The pressure chamber of a steam steriliser needs ten identical ports for probes, pressure switches, pipes and a drain.

- Nine sit in a cylindrical stainless 304 wall, 2 mm thick and 374 mm in outside diameter. One sits in the flat middle of the 2.5 mm bottom. Each place has a 16 mm hole.
- Each port takes a fitting with a G1/4 male thread, 11 mm long, whose hexagon of 17 or 22 mm seats on the port's face. Probes up to 5 mm thick pass through.
- A 20 mm insulating blanket covers most of the wall, with a 32 mm hole round each of the six ports within it. The fitting's hexagon must stay outside it.
- The bottom port must let the last water out.
- Saturated steam to 126 °C, design pressure 2.3 bar, monthly descaling, and spanner torque when fittings are changed.
- 20,000 a year.

The port must hold a G1/4 fitting clear of the blanket and join a thin wall without a leak. I turn it from 304 bar, the same steel as the chamber, and weld it in.

A 15.7 mm spigot centres it in the 16 mm hole, and a 22 mm shoulder stops it on the outside. The spigot is 2.5 mm long, so it ends flush inside the bottom and no rim holds water back.

The body is 24 mm long, which brings its face 4 mm outside the blanket. The thread is 14 mm deep, so an 11 mm fitting seats on its hexagon before it runs out of thread. The 10 mm next to the wall stay unthreaded, away from the weld's heat and shrinkage.

Pressure pushes on the fitting with only 0.23 x 136 mm² = 31 N. The 4.4 mm of metal round the thread serves the spanner and the weld.

CAD program (build123d, mm):

```python
"""Socket."""

from build123d import *

CUT = Mode.SUBTRACT
G14 = 13.157
G14_CORE = 11.8
SOCKET_D, SOCKET_L, SPIGOT_D, SPIGOT_L, SPIGOT_PLAY, SOCKET_THREAD = 22, 24, 16, 2.5, 0.3, 14


def turned(*points):
    """A solid of revolution about z through (r, z) corners; a third number rounds that corner."""
    with BuildPart() as part:
        with BuildSketch(Plane.XZ) as section:
            Polygon(*[p[:2] for p in points], align=None)
            for r, z, radius in (p for p in points if len(p) == 3):
                fillet(section.vertices().sort_by_distance((r, z))[0], radius)
        revolve(axis=Axis.Z)
    return part.part


def rod(d, z0, z1):
    return Solid.make_cylinder(d / 2, z1 - z0, Plane.XY.offset(z0))


spigot = (SPIGOT_D - SPIGOT_PLAY) / 2
with BuildPart() as socket:
    add(turned((G14_CORE / 2, -SPIGOT_L), (spigot, -SPIGOT_L), (spigot, 0), (SOCKET_D / 2, 0), (SOCKET_D / 2, SOCKET_L - 0.5), (SOCKET_D / 2 - 0.5, SOCKET_L), (G14_CORE / 2, SOCKET_L)))
    add(rod(G14, SOCKET_L - SOCKET_THREAD, SOCKET_L), mode=CUT)

result = socket.part
```
